We need the shaft that carries one propeller of a small quadcopter, 160,000 a year. Heights are from the point where the level motor axis crosses the vertical shaft axis.

- Two ball bearings, 3 mm bore and 2.5 mm wide, have their inner faces at +6.2 and -6.2.
- A plastic gear hub with a 2.95 mm bore is pressed on between them.
- The propeller slides on from above. Its 3.04 mm bore begins at +10.4 and narrows at +19.3. A 1.2 mm screw crosses it at +13.5 and cuts its thread in the propeller's hub.
- A stop rib lies at -10.05. It takes blows from above, but must stay clear in flight, when the shaft can drop by 0.1 mm.

The shaft turns at 6,800 rpm, carries up to 6.4 mN m and lifts 0.58 N. It lands in wet grass. Every gram costs flying time.

Both bearings and the propeller want 3 mm, so the outside is one plain diameter. What remains free is the inside. A 2 mm bore leaves a 0.5 mm wall and brings the steel down from 1.6 g to 0.9 g, nearly 3 g over a craft.

The weakest place is the cross hole. There 6.4 mN m acts as a couple over 2.5 mm, about 2.6 N on each wall. On 0.5 x 1.2 mm of wall that is 4 MPa, which C45 carries easily. The hole is 1.4 mm, so the screw passes freely and bites only in the hub.

The tube is 29 mm long, from -9.7 to +19.3. It fills the propeller's bore and stops 0.35 mm above the rib, or 0.25 mm when it has dropped. Both ends have 0.15 mm chamfers to lead into bearings and hub.

It is turned from drawn tube, knurled under the wheel and cross-drilled in a jig. The bearing seats are ground, and blackening slows rust.

The model, in CadQuery:

```python
"""Rotor shaft."""

import cadquery as cq

CROSS_Z = 13.5
SHAFT_D, SHAFT_BORE, SHAFT_L, SHAFT_FOOT, SHAFT_CHAMFER = 3, 2, 29, -9.7, 0.15
CROSS_HOLE = 1.4


def make_rotor_shaft():
    """A plain tube; the wheel is pressed on in a nest whose floor stops its foot."""
    shaft = (
        cq.Workplane("XY", origin=(0, 0, SHAFT_FOOT))
        .circle(SHAFT_D / 2)
        .extrude(SHAFT_L)
        .edges("%CIRCLE")
        .chamfer(SHAFT_CHAMFER)
        .faces(">Z")
        .workplane()
        .hole(SHAFT_BORE)
    )
    cross_hole = (
        cq.Workplane("XZ", origin=(0, 0, CROSS_Z))
        .circle(CROSS_HOLE / 2)
        .extrude(SHAFT_D, both=True)
    )
    return shaft.cut(cross_hole)


result = make_rotor_shaft()
```
